- Holds three AAA cells (up to 10.5 × 44.5 mm) in series on a toy robot's deck.
- Datum: deck surface; x across, y back, z up, in mm.
- Deck: 3 mm, M3 screws from below at (-9, 26) and (3, 26), a free 3.6 mm hole at (-3, -28). Each hole has a hexagon recess, 7.4 across flats, 0.4 deep.
- Room: x -21 to 45, y -40 to 35.
- Contacts: plates 0.4 thick, 8 high and 9 or 19.6 wide, their side edges rolled to 1 thick; buttons stand 1.4 proud, springs work at 3.5.
- Fuse 10.2 × 8.5 × 3; two 1.2 mm wires leave at the back.
- Lid: underside at z = 13.5; front hook 5 wide at x = -9, z = 10.7 to 11.9; rear lug with M3 thread at x = 11.5, z = 10, its face at y = 27.5; a lip reaches 2.8 into the tray, and a tab closes the notch in its side wall.
- Lid screw: M3 × 10, head 5.6 across, waist 2.2; on the waist a nylon washer, 5.6 × 0.8.
- IEC 62115: opened by tool, screw captive, polarity marked.
- Children pull with 20 N.
- 10,000 a year.

Three cells side by side at 10.6 mm pitch set the width: 35 mm with 1.4 mm ABS walls. Lengthwise, two plates, a button, a cell and a spring add up to 0.8 + 1.4 + 44.3 + 3.5 = 50 mm. Behind a partition is a chamber for the fuse, screw and wires, which brings the tray to 68 mm.

Ribs part the cells and hold the contacts upright. A notch in one side wall, 14 mm wide at its foot, lets a finger reach the first cell. Plus and minus marks are sunk 0.3 mm into the floor.

Two bosses take M3 inserts for the deck's screws. Their 6.4 mm collars enter the recesses, so the screws clamp solid plastic. A stud in the free hole steadies the front.

The front wall has a window for the lid's hook. The lid's screw passes the rear wall, and a slot behind it holds a washer on the screw's waist, so it can't fall out. Window and screw hole each need a slide in the mould.

The wires leave through a 1 mm slot in the rear wall, which alone doesn't hold a child's pull of 20 N. It squeezes their insulation by 0.2 mm: at about 3 MPa on 0.7 × 1.4 mm a side and a friction of 0.4, that holds 2.4 N a wire, or 5 N in all, and the soldered joints would take the rest. So before the lid goes on, the two wires are knotted together behind the wall, with 5 mm of slack toward the joints. The knot is at least 4 mm across, too big for the slot, and there is 7 mm of height for it above the bosses. It is tied 2 mm clear of the wall, to leave room for the lid's lip. The wall then takes the pull: 20 N at 8 mm above the floor, spread over 16 mm of wall, bends it with 20 × 8 / (16 × 1.4² / 6) = 31 MPa, and ABS yields at about 40.

The part in CadQuery (millimetres):

```python
"""Battery tray."""

import math
import cadquery as cq

PITCH = 12
HOLE = 3.6  # the deck's holes; the stud enters one
RECESS_DEPTH = 0.4
DRAFT, RIB_DRAFT = 1, 0.6
INSERT_L = 4
INSERT_HOLE = 3.95
INSERT_BOSS = 8
SPIGOT_D = 6.4  # round an insert: it enters a plate's hexagon, so that the screw clamps solid plastic
WHEEL_D = 40
SIDES = (1, -1)
AXLE_Z = WHEEL_D / 2
DECK_Z = AXLE_Z + 3.5 * PITCH
BATTERY_AT = (33, 52, DECK_Z)
BATTERY_W, BATTERY_L, BATTERY_H, BATTERY_R, BATTERY_WALL, LID_T = 35, 68, 15, 2.5, 1.4, 1.5
TRAY_H = BATTERY_H - LID_T
CELL_D, CELL_L, CELL_PITCH = 10.3, 44.3, 10.6
CELL_Z = BATTERY_WALL + CELL_D / 2
CONTACT_T = 0.4
CONTACT_H = 8
CONTACT_BUTTON = 1.4
CONTACT_SPRING = 3.5
BAY_FRONT = BATTERY_WALL - BATTERY_L / 2 + 0.25
BAY_REAR = BAY_FRONT + 2 * CONTACT_T + CONTACT_BUTTON + CELL_L + CONTACT_SPRING
BAY_MID = (BAY_FRONT + BAY_REAR) / 2
BATTERY_INSERTS = [(x * PITCH - BATTERY_AT[0], 6.5 * PITCH - BATTERY_AT[1]) for x in (2, 3)]
BATTERY_STUD = (2.5 * PITCH - BATTERY_AT[0], 2 * PITCH - BATTERY_AT[1])
LID_SCREW_X, LID_SCREW_Z, LID_SCREW_SEAT = 11.5, 10, BATTERY_L / 2 - 0.25
LID_SCREW_CLEAR = 3.4
LID_SCREW_SPOT = 6
KEEPER_D = 5.6
KEEPER_SLOT = 1
KEEPER_Y = BATTERY_L / 2 - BATTERY_WALL - KEEPER_SLOT / 2 - 0.1
LUG_FACE = 27.5
LID_LIP = 2.8
HOOK_X = -9
HOOK_W = 5
HOOK_T = 1.2
NOTCH_W, NOTCH_Z, NOTCH_SLOPE = 14, 5, 20  # a finger reaches the first cell's side, to 1.5 below its axis
MARK_L, MARK_W, MARK_DEPTH, MARK_Y = 4, 1, 0.3, 16  # polarity, to IEC 62115
HOOK_Z = TRAY_H - LID_LIP
PARTITION_H, BATTERY_LEAD_X, BATTERY_LEAD_Z = 9.5, 1, 9.4
WIRE, WIRE_GRIP = 1.2, 1  # the slot pinches the wires' insulation; a knot behind the wall takes a child's pull


def lean(height, draft=DRAFT):
    return abs(height) * math.tan(math.radians(draft))


def section(*corners):
    """Half of a round piece, as (radius, z) corners, ready to revolve about z."""
    return cq.Workplane("XZ").polyline(corners).close()


def boss(diameter, tip, root, draft=DRAFT):
    """A drafted round boss on the z axis, `diameter` across at its tip."""
    outline = section((0, tip), (diameter / 2, tip), (diameter / 2 + lean(root - tip, draft), root), (0, root))
    return outline.revolve(360, (0, 0, 0), (0, 1, 0))


def rib(length, width, tip, root):
    """A drafted rib centred on the z axis, length x width at its tip."""
    flare = 2 * lean(root - tip, RIB_DRAFT)
    return (
        cq.Workplane("XY", origin=(0, 0, tip))
        .rect(length, width)
        .workplane(offset=root - tip)
        .rect(length + flare, width + flare)
        .loft(ruled=True)
    )


def cored_hole(diameter, mouth, floor):
    """A drafted blind hole on the z axis, `diameter` across at half its depth."""
    return boss(diameter - lean(floor - mouth, RIB_DRAFT), floor, mouth, RIB_DRAFT)


def finger_notch(play=0):
    """The notch in the tray's inner side wall; with some play, the lid's tab that closes it."""
    low, flare = NOTCH_Z + play, lean(TRAY_H - NOTCH_Z - play, NOTCH_SLOPE)
    half = NOTCH_W / 2 - play
    outline = (
        cq.Sketch()
        .polygon([
            (BAY_MID - half, low),
            (BAY_MID + half, low),
            (BAY_MID + half + flare, TRAY_H),
            (BAY_MID - half - flare, TRAY_H),
            (BAY_MID - half, low),
        ])
        .vertices("<Y")
        .fillet(3 - play)
    )
    return cq.Workplane("YZ", origin=(-BATTERY_W / 2, 0, 0)).placeSketch(outline).extrude(BATTERY_WALL + 0.3)


def drafted_block(width, length, radius, bottom):
    """A rounded block, width x length at the tray's rim, that narrows down to `bottom`."""
    inset = lean(TRAY_H - bottom)
    rim = cq.Sketch().rect(width, length).vertices().fillet(radius)
    foot = cq.Sketch().rect(width - 2 * inset, length - 2 * inset).vertices().fillet(radius - inset)
    return (
        cq.Workplane("XY")
        .placeSketch(foot.moved(cq.Location((0, 0, bottom))), rim.moved(cq.Location((0, 0, TRAY_H))))
        .loft()
    )


def repeat(piece, points):
    """Copies of a piece, moved from the z axis to each of the points."""
    return cq.Workplane("XY").pushPoints(points).eachpoint(lambda spot: piece.val().moved(spot))


floor, inner_w, inner_l = BATTERY_WALL, BATTERY_W - 2 * BATTERY_WALL, BATTERY_L - 2 * BATTERY_WALL
cheek = inner_w / 2 + 0.3 - LID_SCREW_X - LID_SCREW_CLEAR / 2

tray = drafted_block(BATTERY_W, BATTERY_L, BATTERY_R, 0)
tray = tray.cut(drafted_block(inner_w, inner_l, BATTERY_R - BATTERY_WALL, floor))

# partition
tray = tray.union(rib(inner_w + 0.5, 1.2, PARTITION_H, floor).translate((0, BAY_REAR + 0.7, 0)))
# ribs between the cells
tray = tray.union(repeat(
    rib(1.1, BAY_REAR - BAY_FRONT - 3, floor + 2, floor),
    [(s * CELL_PITCH / 2, BAY_MID) for s in SIDES],
))
# keep the contacts upright
tray = tray.union(repeat(
    rib(3, 1.1, CELL_Z + 1, floor),
    [(s * x, y) for s in SIDES for x in (CELL_PITCH / 2, inner_w / 2 - 0.6) for y in (BAY_FRONT + 1.7, BAY_REAR - 1.7)],
))
# ledges that the contacts stand on
tray = tray.union(repeat(
    rib(inner_w + 0.5, 1.6, CELL_Z - CONTACT_H / 2, floor),
    [(0, BAY_FRONT + 0.5), (0, BAY_REAR - 0.5)],
))
# keep neighbouring contacts apart
tray = tray.union(repeat(
    rib(1.1, 2, CELL_Z + 1, floor),
    [(CELL_PITCH / 2, BAY_FRONT + 0.5), (-CELL_PITCH / 2, BAY_REAR - 0.5)],
))

tray = tray.union(repeat(boss(INSERT_BOSS, INSERT_L + 2.4, floor), BATTERY_INSERTS))
tray = tray.union(repeat(boss(SPIGOT_D, -RECESS_DEPTH, 0), BATTERY_INSERTS))
tray = tray.cut(repeat(cored_hole(INSERT_HOLE, -RECESS_DEPTH, INSERT_L + 1.2), BATTERY_INSERTS))
tray = tray.union(boss(HOLE - 0.4, -2, 0, draft=3).translate((*BATTERY_STUD, 0)))

tray = tray.cut(rib(WIRE_GRIP, 4, BATTERY_LEAD_Z - WIRE, TRAY_H).translate((BATTERY_LEAD_X, BATTERY_L / 2, 0)))
# window for the lid's hook
tray = tray.cut(
    cq.Workplane("XY", origin=(HOOK_X, -BATTERY_L / 2, HOOK_Z + HOOK_T / 2))
    .box(HOOK_W + 0.6, 2 * BATTERY_WALL + 0.4, HOOK_T + 0.4)
)
tray = tray.cut(finger_notch())

for k in (-1, 0, 1):  # plus and minus; the outer cells point forward
    plus = -MARK_Y if k else MARK_Y
    marks = cq.Workplane("XY", origin=(k * CELL_PITCH, BAY_MID, floor))
    tray = tray.cut(marks.pushPoints([(0, plus), (0, -plus)]).rect(MARK_L, MARK_W).extrude(-MARK_DEPTH))
    marks = cq.Workplane("XY", origin=(k * CELL_PITCH, BAY_MID + plus, floor))
    tray = tray.cut(marks.rect(MARK_W, MARK_L).extrude(-MARK_DEPTH))

# the lid's lug is drawn against these
jamb = inner_l / 2 - LUG_FACE
tray = tray.union(repeat(
    rib(cheek - 0.2, jamb, TRAY_H - 0.3, floor),
    [(LID_SCREW_X + s * (LID_SCREW_CLEAR + cheek) / 2, inner_l / 2 + 0.3 - jamb / 2) for s in SIDES],
))
# the washer's ledge and slot
keeper_at = (LID_SCREW_X, KEEPER_Y, 0)
tray = tray.union(rib(KEEPER_D, 2 * KEEPER_SLOT, LID_SCREW_Z - KEEPER_D / 2, floor).translate(keeper_at))
tray = tray.cut(rib(KEEPER_D + 0.2, KEEPER_SLOT, LID_SCREW_Z - KEEPER_D / 2, TRAY_H).translate(keeper_at))

screw_seat = (LID_SCREW_X, LID_SCREW_SEAT, LID_SCREW_Z)
tray = tray.cut(cq.Workplane("XZ", origin=screw_seat).circle(LID_SCREW_SPOT / 2).extrude(-1))
tray = tray.cut(cq.Workplane("XZ", origin=screw_seat).circle(LID_SCREW_CLEAR / 2).extrude(LID_SCREW_SEAT - KEEPER_Y))

result = tray
```
